Between steps, a small linear stepper moves this needle to set how freely a prosthetic knee bends. The motor is screwed to a valve block; its face is the datum, and its pilot reaches 1.5 mm into the block. A 4 mm bore runs 16 mm in at full width and ends in its drill's 118° cone. The seat is the edge where this cone meets a 2.5 mm port, 16.45 mm in; a 2.5 mm cross gallery meets the bore at 13.5 mm. The motor's plunger ends in an M2 stud 3 mm long. It gives 5 N, moves 0.02 mm a step, and has 2 mm of travel from shut to fully open. In swing the air reaches 6 bar, but the needle moves only when there is no pressure. A 2.2 × 1 mm O-ring seals the bore. 1,000 a year.

With only 5 N to spend, friction decides the shape. The O-ring's groove has a root of 2.25 mm, so the 1 mm cord sits in 0.875 mm and is squeezed by just 12 per cent. The lands beside it are 3.94 mm and guide the needle in the bore.

The cone narrows from 2.8 to 1.2 mm over 4.5 mm. Drawn back by 2 mm, it opens about 2.4 mm², spread over a hundred motor steps, so each step changes the flow only slightly. A waist of 2.8 mm behind it keeps the gallery clear when the valve is nearly shut.

At the rear an M2 thread, 3.7 mm deep, takes the plunger's stud, and its drill stops short of the groove. The whole needle is 16.5 mm long and stays 0.1 mm clear of the motor's pilot when fully open. Turned 303 stainless suits the size and the damp air.

CAD program (build123d, mm):

```python
"""Flexion needle."""

import math
from build123d import *

CORE = {2: 1.6, 2.5: 2.05, 3: 2.5, 4: 3.3, 5: 4.2, 6: 5}  # tap drills
VALVE_D = 4
Z = Vector(0, 0, 1)


def flat(edges):
    face = Face(Wire.combine(edges)[0])
    return face if face.normal_at().Z > 0 else -face


def lathe(profile):
    """The half section through points (r, z); a third number is the radius of the arc that ends there, negative if it turns clockwise."""
    edges = []
    for a, b in zip(profile, profile[1:] + profile[:1]):
        p, q = Vector(a[0], a[1]), Vector(b[0], b[1])
        if len(b) > 2:
            bulge = math.copysign(abs(b[2]) - math.sqrt(b[2] ** 2 - (q - p).length ** 2 / 4), b[2])
            edges.append(Edge.make_three_point_arc(p, (p + q) / 2 + (q - p).normalized().cross(Z) * bulge, q))
        elif (q - p).length > 1e-6:
            edges.append(Edge.make_line(p, q))
    return Plane.XZ * flat(edges)


def solid(profile):
    """The half section of a round piece with no bore."""
    return lathe([(0, profile[0][1]), *profile, (0, profile[-1][1])])


def facing(at, way):
    return Plane(origin=at, z_dir=way).location


def drilled(at, way, d, depth, point=True):
    tip = d / 2 / math.tan(math.radians(59)) if point else 0
    add(facing(at, way) * Solid.revolve(lathe([(0, 0), (d / 2, 0), (d / 2, depth), (0, depth + tip)]), 360, Axis.Z), mode=Mode.SUBTRACT)


def tapped(at, way, size, thread, depth):
    drilled(at, way, CORE[size], depth)
    drilled(at, way, size, thread, point=False)


def needle(stem, root):
    """From the seal's groove to the point; the cone's foot is at z = 0."""
    land = (VALVE_D - 0.06) / 2
    return [(land, -stem - 2.4), (root / 2, -stem - 2.4), (root / 2, -stem - 0.9), (land, -stem - 0.9), (land, -stem - 0.3), (land - 0.3, -stem), (1.4, -stem), (1.4, 0), (0.6, 4.5)]


NEEDLE_STEM = 4
MOTOR_GROOVE = 2.25
FLEXION_NEEDLE_OUT = [(VALVE_D / 2 - 0.3, -12), ((VALVE_D - 0.06) / 2, -11.7), *needle(NEEDLE_STEM, MOTOR_GROOVE)]

with BuildPart() as pin:
    revolve(solid(FLEXION_NEEDLE_OUT), Axis.Z)
    tapped((0, 0, FLEXION_NEEDLE_OUT[0][1]), Z, 2, 3.7, 4.4)

result = pin.part
```
